Needed: 50,000 a year of a step-up gear between the crank and the governor of a wind-up toy. It turns at up to about 420 rpm, greased, indoors.

Everything is measured from the face of the first bearing wall.
- Bearings: plain holes of 1.08 mm in two ABS walls whose faces are 5.15 mm apart. The holes go through, 1.7 and 1.8 mm deep, with mouths widened to 1.4 mm.
- Driver: PA6 wheel, 34 teeth, module 0.3, shift -0.3, axis 6.45 mm away, level 2.70 to 3.60. Above it, its hub is 3.6 mm in diameter.
- Driven: PA6 pinion, 9 teeth, module 0.3, shift +0.3, axis 5.25 mm away, level 3.60 to 4.85. Below it, from 2.70 to 3.60, turns a star 6.0 mm across.
- From 0.15 to 2.35 a large gear passes 2.2 mm from this axis.
- Pressure angle 20 degrees.
- Torque: 0.8 N mm from a full spring; for a moment up to 6.6 N mm if the knob is forced backward.

Centre distances and module leave no choice of teeth: a 9-tooth pinion for the crank's wheel, and a 26-tooth wheel for the next pinion. The wheel clears the crank's hub by 0.5 mm, and the pinion clears the star by as much.

A steel pin would be one more piece to cut and press in, so pivots, pinion and wheel are one acetal moulding, which runs well in ABS holes and against nylon teeth. The pivots are 1.0 mm in diameter and 1.6 mm long. Between them a 2.0 mm spindle gives each end a flat shoulder, wider than the hole's mouth, to take end thrust. It is 4.85 mm long and floats 0.15 mm at each wall.

From the spring a pinion tooth bears 0.8/1.35 = 0.6 N, which is little. The wrong twist makes that 4.9 N, or 4.9/(0.9 × 0.3 × 0.3) = 60 MPa with a form factor of 0.3. That is near acetal's yield, so it goes on the test list.

CAD program (CadQuery, mm):

```python
"""Intermediate gear."""

import math
import cadquery as cq

FLOAT = 0.15  # end play at each end of a wheel
WALL = 1
MODULE = 0.3
PRESSURE_ANGLE = 20
SHIFT, PINION_ADDENDUM, DEDENDUM, BACKLASH = 0.3, 0.95, 1.4, 0.3  # in modules; the pinions gain what the wheels give up
INTER_PINION = 9
INTER_TEETH = 26
WHEEL_FACE, WHEEL_GAP = 0.9, 0.35
PIVOT_D = 1
PIVOT_L = 1.6
SPINDLE_D = 2
MAIN_FACE = 2.2
STRIP_W = 4.8
CASE_W = 13.4
CASE_WALL = 1.1


def polar(r, angle, about=(0, 0)):
    return about[0] + r * math.cos(math.radians(angle)), about[1] + r * math.sin(math.radians(angle))


OUTSIDE = CASE_W / 2
INSIDE = OUTSIDE - CASE_WALL
SPRING_ROOM = STRIP_W + 0.25
DIVIDER_AT = -INSIDE + SPRING_ROOM
GEARS_FROM, GEARS_TO = DIVIDER_AT + WALL + FLOAT, INSIDE - FLOAT
GEAR_ROOM = GEARS_TO - GEARS_FROM
SECOND_LEVEL = MAIN_FACE + WHEEL_GAP  # this and the next are measured from GEARS_FROM
THIRD_LEVEL = SECOND_LEVEL + WHEEL_FACE + WHEEL_GAP


def level(z):
    return cq.Workplane("XY", origin=(0, 0, z))


def gear_outline(plane, teeth, module=MODULE):
    """Involute teeth, the first on +X."""
    pinion = teeth < 17
    shift = SHIFT if pinion else -SHIFT
    alpha, pitch_r = math.radians(PRESSURE_ANGLE), module * teeth / 2
    base_r = pitch_r * math.cos(alpha)
    tip_r = pitch_r + module * (shift + (PINION_ADDENDUM if pinion else 1))
    root_r = pitch_r + module * (shift - DEDENDUM)
    foot_r = root_r + module / 4  # below this the root is rounded
    start_r = max(base_r, foot_r)
    mid_r = (start_r + tip_r) / 2
    thickness = module * (math.pi / 2 + 2 * shift * math.tan(alpha) - BACKLASH * (1 if pinion else 2) / 3)

    def half(r):
        a = math.acos(min(base_r / r, 1))
        return math.degrees(thickness / (2 * pitch_r) + math.tan(alpha) - alpha - math.tan(a) + a)

    pitch = 360 / teeth
    outline = plane.moveTo(*polar(foot_r, -half(start_r)))
    for k in range(teeth):
        at = 360 * k / teeth
        if start_r > foot_r:
            outline = outline.lineTo(*polar(start_r, at - half(start_r)))
        outline = (
            outline.threePointArc(polar(mid_r, at - half(mid_r)), polar(tip_r, at - half(tip_r)))
            .lineTo(*polar(tip_r, at + half(tip_r)))
            .threePointArc(polar(mid_r, at + half(mid_r)), polar(start_r, at + half(start_r)))
        )
        if start_r > foot_r:
            outline = outline.lineTo(*polar(foot_r, at + half(start_r)))
        outline = outline.threePointArc(polar(root_r, at + pitch / 2), polar(foot_r, at + pitch - half(start_r)))
    return outline.close()


def spindle():
    """A moulded arbor with a pivot and a thrust shoulder at each end."""
    pivots = level(-PIVOT_L).circle(PIVOT_D / 2).extrude(GEAR_ROOM + 2 * PIVOT_L).edges("%CIRCLE").chamfer(0.2)
    return pivots.union(level(0).circle(SPINDLE_D / 2).extrude(GEAR_ROOM))


def make_intermediate_gear():
    """Pinion and wheel in one. z = 0 is the spindle's first shoulder, 0.15 above the face of the first bearing wall"""
    pinion = gear_outline(level(THIRD_LEVEL), INTER_PINION).extrude(MAIN_FACE - THIRD_LEVEL)
    wheel = gear_outline(level(THIRD_LEVEL), INTER_TEETH).extrude(WHEEL_FACE)
    return spindle().union(pinion).union(wheel)


result = make_intermediate_gear()
```
